A toy robot stands on two heavy boots, each closed round an ankle hinge. This is the outward half of the right one; 200,000 a year.

Datum: the sole under the ankle, x outward from the joint between the halves, y back, z up. The ankle's axis is at z = 19. On it turns a drum, 16 mm across and 6.2 wide, centred on x = 0, with a rubber ring in a 9.7 mm recess in each face. The leg swings from 38° toe-up to 96° toe-down.

The inner half carries the drum on a hub that ends at x = 3.1, with a 4.05 mm pocket down to x = 2.2. A 2 × 6 mm thread-forming screw comes through it, head bearing at x = 1.0. A second comes at y = −14.3, z = 6.6, head at x = −2.2, through a 4.05 mm pocket 0.8 deep.

The toy weighs 144 g and may hold 100 g up to 49 mm forward of the ankles. The other boot stands 25 mm inward, centre to centre.

Weight at the feet steadies the figure, so the boot is die-cast in zinc, drawn outward and painted. Walls are 1 mm and the sole 0.7.

The load moves the common centre 100 × 49 / 244 = 20 mm forward. The sole therefore runs 25.5 mm in front of the ankle, and only about 9 behind.

A domed cheek covers the drum, leaving 0.12 mm beside it. The slot is open above and behind, for the leg's swing. Three ribs round the ankle's boss guide the drum and keep the ring in its recess.

Both bosses take the screws' threads in 1.85 mm pilots, so no screw shows outside. They end in 3.8 mm spigots. The one at the ankle enters the hub's pocket to x = 2.2 and supports the hub's free end; the one at the toe lines up the halves. Each screw enters its pilot by 4.6 mm or more, point included.

Strap, toe ribs, a disc and a heel tag are raised outside, where the die can draw them.

The model, in build123d:

```python
"""Right boot outer. It is the left one mirrored, so outward is -x here, against the brief's x; y and z are the brief's."""

import math
from functools import cache
from build123d import *

DRAFT = 1  # degrees, under the sole, in the pilots and in the holes for the screws' heads
RIB_DRAFT = 0.7
CORE_DRAFT = 2  # on the shaft, inside and out, on the sole's inside, and on the spigots and their pockets
PLAY = 0.25  # across a spigot, peg or key that only locates
FAR = 32  # beyond the outside of any one piece
SHORT_SCREW_L = 6
ZINC_PILOT_D = 1.85
CLEAR_D = 2.2
SINK_D = 4.3
BOSS_D, SPIGOT_D, TUBE_D = 4.2, 3.8, 6.5  # the boss that a screw bites into, its end, and the tube round the screw's head
SCREW_SEAT, SPIGOT_H = 2.2, 0.8  # from the parting to the head; depth to which a boss enters its tube
ZINC_WALL = 1
ANKLE_Z, DRUM_D, DRUM_W = 19, 16, 6.2
HUB_D = 6.6
HUB_DRAFT = 0.7
GUIDE_RIBS, GUIDE_RIB_R = 3, 5.6  # round the hub: they keep the rings in and guide the drum
SOLE_T = 0.7
CHEEK_X = (DRUM_W + PLAY) / 2
FOOT = [(-25.5, -2), (-25.5, 2.5), (-25, 6.5), (-23, 9.9), (-19.5, 11.6), (-16, 12.7), (-12.6, 15), (-10, 17.2)]  # y, z along the seam
FOOT_ROWS = [(-1, 1), (2.5, 0.98), (5.4, 0.95), (7.7, 0.89), (9.3, 0.79), (10.3, 0.67), (10.7, 0.54)]  # x, and the size of that outline there
FOOT_MID, FOOT_END = -12, -4.5
BOOT_W, BOOT_LEAN = 20.6, 4.5  # at the sole; lean of its sides in degrees
SHAFT = [(-16.3, -2), (-9.8, 23.8), (7.9, 21), (9.5, -2)]  # y, z
SHAFT_R, HEEL_R, SHAFT_TOP_R, CHEEK_R = 2.8, 5, 1.5, 8.9
HEEL_SLOT_Z = 15  # the drum's slot is open behind down to here
STRAP_W, STRAP_Z, STRAP_H = 14.6, (16.2, 22.2), 0.5
BUCKLE_W, BUCKLE_L, BUCKLE_SHIFT, BUCKLE_H = 13.2, 4, 0.5, 0.25  # the raised field on the strap
CHEEK_RIM_W, CHEEK_RIM_H = 2, 0.3
TOE_RIBS, TOE_RIB_W, TOE_RIB_END = (3.9, 5.1, 6.2, 7.2), 1.3, -18.5
DISC_AT, DISC_D, DISC_H = (-1.6, 12.6), 11.2, 0.4
HEEL_TAG = (-1.2, 3.9, 6.4, 3)  # y, z, length, height
TOE_SCREW = (-14.3, 6.6)
HUB_JOINT_X, HUB_FLOOR = 2.2, 1.2  # the inner half's hub reaches right through the drum and meets the outer half's boss here


def slope(degrees):
    return math.tan(math.radians(degrees))


def at_y(y):
    """A sketch plane with x to the right and z up; it extrudes forward."""
    return Plane.XZ.offset(-y)


def peg(start, end, d, draft=RIB_DRAFT):
    """A round boss or hole, d across at its start, that grows by the draft toward its end."""
    way = Vector(end) - Vector(start)
    return Solid.make_cone(d / 2, d / 2 + way.length * slope(draft), way.length, Plane(start, z_dir=way))


def turned(points, plane=Plane.XY):
    """A solid of revolution about the plane's normal, from its outline (r, height)."""
    with BuildPart() as solid:
        with BuildSketch(Plane.XZ):
            with BuildLine():
                Polyline(*points, close=True)
            make_face()
        revolve(axis=Axis.Z)
    return plane * solid.part


def foot_section(x, size, inset=0.0):
    length, height = FOOT_MID - FOOT[0][0], FOOT[4][1]
    points = [(x, FOOT_MID + (y - FOOT_MID) * (0.35 + 0.65 * size - inset / length), z * (size - inset / height) if z > 0 else z) for y, z in FOOT]
    heel = Wire.make_polygon([points[-1], (x, FOOT_END - 2 * inset, FOOT[0][1]), points[0]], close=False)
    return Wire([Edge.make_spline(points, parameters=list(range(len(points)))), *heel.edges()])


def boot_side(inset):
    return Plane((BOOT_W / 2 - inset, 0, 0), x_dir=(0, 1, 0), z_dir=(1, 0, slope(BOOT_LEAN)))


@cache
def boot_body(inset=0.0):
    """The +x half of a boot: foot, shaft and the cheek over the ankle."""
    width = FOOT_ROWS[-1][0]
    with BuildPart() as shaft:
        with BuildSketch(Plane.YZ.offset(-1)):
            Polygon(*reversed(SHAFT), align=None)
            if inset:
                offset(amount=-inset, kind=Kind.INTERSECTION)
        extrude(amount=BOOT_W, taper=CORE_DRAFT)
        split(bisect_by=boot_side(inset), keep=Keep.BOTTOM)
        upright = shaft.faces().sort_by(Axis.X)[-1].edges().sort_by(Axis.Y)
        fillet(upright[-1], HEEL_R - inset)
        fillet(upright[0], SHAFT_R - inset)
        fillet([e for e in shaft.faces().sort_by(Axis.Z)[-1].edges() if e.center().X > 0], SHAFT_TOP_R - inset)
    with BuildPart() as cheek:
        with Locations((0, 0, ANKLE_Z)):
            Sphere(CHEEK_R - inset, rotation=(0, 90, 0))
        split(bisect_by=Plane.YZ.offset(CHEEK_X - inset))
    with BuildPart() as half:
        add(Solid.make_loft([foot_section(x * (1 - inset / width), size, inset) for x, size in FOOT_ROWS]))
        add([shaft.part, cheek.part])
        split(bisect_by=Plane((0, 0, inset * SOLE_T / ZINC_WALL), z_dir=(-slope(CORE_DRAFT if inset else DRAFT), 0, 1)))
    return half.part


def along_x(places, x0, x1, d, draft=1.5):
    return [peg((x0, y, z), (x1, y, z), d, draft) for y, z in places]


def toe_rib(x):
    (x0, size0), (x1, size1) = next(pair for pair in zip(FOOT_ROWS, FOOT_ROWS[1:]) if pair[1][0] > x)
    rib = Solid.extrude(Face(foot_section(1, size0 + (size1 - size0) * (x - x0) / (x1 - x0))), (x + TOE_RIB_W - 1, 0, 0))
    return rib.split(at_y(TOE_RIB_END)).split(Plane.XY.offset(0.8))


def cheek_rim():
    """The raised edge of the cheek, beside the drum."""
    with BuildPart() as rim:
        with Locations((0, 0, ANKLE_Z)):
            Sphere(CHEEK_R + CHEEK_RIM_H, rotation=(0, 90, 0))
        split(bisect_by=Plane.YZ.offset(CHEEK_X))
        split(bisect_by=Plane.YZ.offset(CHEEK_X + CHEEK_RIM_W), keep=Keep.BOTTOM)
    return rim.part


def drum_room():
    with BuildPart() as room:
        add(along_x([(0, ANKLE_Z)], CHEEK_X, -2, DRUM_D + 0.4, CORE_DRAFT))
        with Locations((0, DRUM_D / 4, HEEL_SLOT_Z)):
            Box(2 * CHEEK_X, DRUM_D / 2, DRUM_D, align=(Align.CENTER, Align.MIN, Align.MIN))
    return room.part


BOOT_SCREWS = [(HUB_FLOOR - HUB_JOINT_X, 0, ANKLE_Z), (SCREW_SEAT, *TOE_SCREW)]  # where their heads bear in an inner half


def boot_half(outer):
    """The outer half takes the screws' threads; the inner half has their heads, and the hub."""
    ankle, toe = [(0, ANKLE_Z)], [TOE_SCREW]
    with BuildPart() as room:
        add(boot_body(ZINC_WALL))
        add(along_x(toe, -2, FAR / 2, BOSS_D - 0.2 if outer else TUBE_D - 0.3), mode=Mode.SUBTRACT)
        add(along_x(ankle, CHEEK_X, FAR / 2, BOSS_D if outer else HUB_D + 0.2), mode=Mode.SUBTRACT)
        with BuildSketch(Plane.YZ.offset(CHEEK_X)):
            with Locations((0, ANKLE_Z)):
                with PolarLocations(1, GUIDE_RIBS, -90):
                    Rectangle(GUIDE_RIB_R - 1, 0.8, align=(Align.MIN, Align.CENTER))
        extrude(amount=FAR / 4, taper=-1.5, mode=Mode.SUBTRACT)
    (y0, z0), (y1, z1) = SHAFT[:2]
    shin = Plane((0, y0 + (y1 - y0) * (sum(STRAP_Z) / 2 - z0) / (z1 - z0), sum(STRAP_Z) / 2), x_dir=(1, 0, 0), z_dir=(0, z0 - z1, y1 - y0))
    shin = Plane(shin.location * Rot(0, CORE_DRAFT, 0))
    with BuildPart() as half:
        add(boot_body())
        add([toe_rib(x) for x in TOE_RIBS])
        with BuildSketch(shin.offset(-0.6)):
            RectangleRounded(STRAP_W, STRAP_Z[1] - STRAP_Z[0], 0.6)
        extrude(amount=0.6 + STRAP_H)
        with BuildSketch(shin):
            with Locations((0, BUCKLE_SHIFT)):
                RectangleRounded(BUCKLE_W, BUCKLE_L, 0.4)
        extrude(amount=STRAP_H + BUCKLE_H)
        add(cheek_rim())
        if outer:
            side = boot_side(0)
            with BuildSketch(side.offset(-0.5)):
                with Locations(DISC_AT):
                    Circle(DISC_D / 2)
                with Locations(HEEL_TAG[:2]):
                    RectangleRounded(*HEEL_TAG[2:], 0.5)
            extrude(amount=0.5 + DISC_H, taper=10)
        split(bisect_by=Plane.YZ)
        add(room.part, mode=Mode.SUBTRACT)
        add(drum_room(), mode=Mode.SUBTRACT)
        if outer:
            add(along_x(ankle, CHEEK_X + 0.3, HUB_JOINT_X, SPIGOT_D, -CORE_DRAFT) + along_x(toe, 0, -SPIGOT_H, SPIGOT_D, -CORE_DRAFT))
            for place, start, (seat_x, _, _) in zip((ankle, toe), (HUB_JOINT_X, -SPIGOT_H), BOOT_SCREWS):
                add(along_x(place, start, SHORT_SCREW_L - seat_x + 0.7, ZINC_PILOT_D, -DRAFT), mode=Mode.SUBTRACT)
        else:
            r, taper = HUB_D / 2, DRUM_W / 2 * slope(HUB_DRAFT)
            add(Pos(0, 0, ANKLE_Z) * turned([(0, CHEEK_X + 0.3), (r + taper, CHEEK_X + 0.3), (r - taper, 0.4 - DRUM_W / 2), (r - 0.4, -DRUM_W / 2), (0, -DRUM_W / 2)], Plane.YZ))
            add(along_x(ankle, -HUB_JOINT_X, -DRUM_W, SPIGOT_D + PLAY, CORE_DRAFT) + along_x(toe, SPIGOT_H, -1, SPIGOT_D + PLAY, CORE_DRAFT), mode=Mode.SUBTRACT)
            for seat_x, *place in BOOT_SCREWS:
                add(along_x([place], seat_x, FAR / 2, SINK_D, DRAFT) + along_x([place], seat_x - 2, seat_x, CLEAR_D, CORE_DRAFT), mode=Mode.SUBTRACT)
    return half.part


def make_left_boot_outer():
    return boot_half(True)


result = mirror(make_left_boot_outer(), Plane.YZ)
```
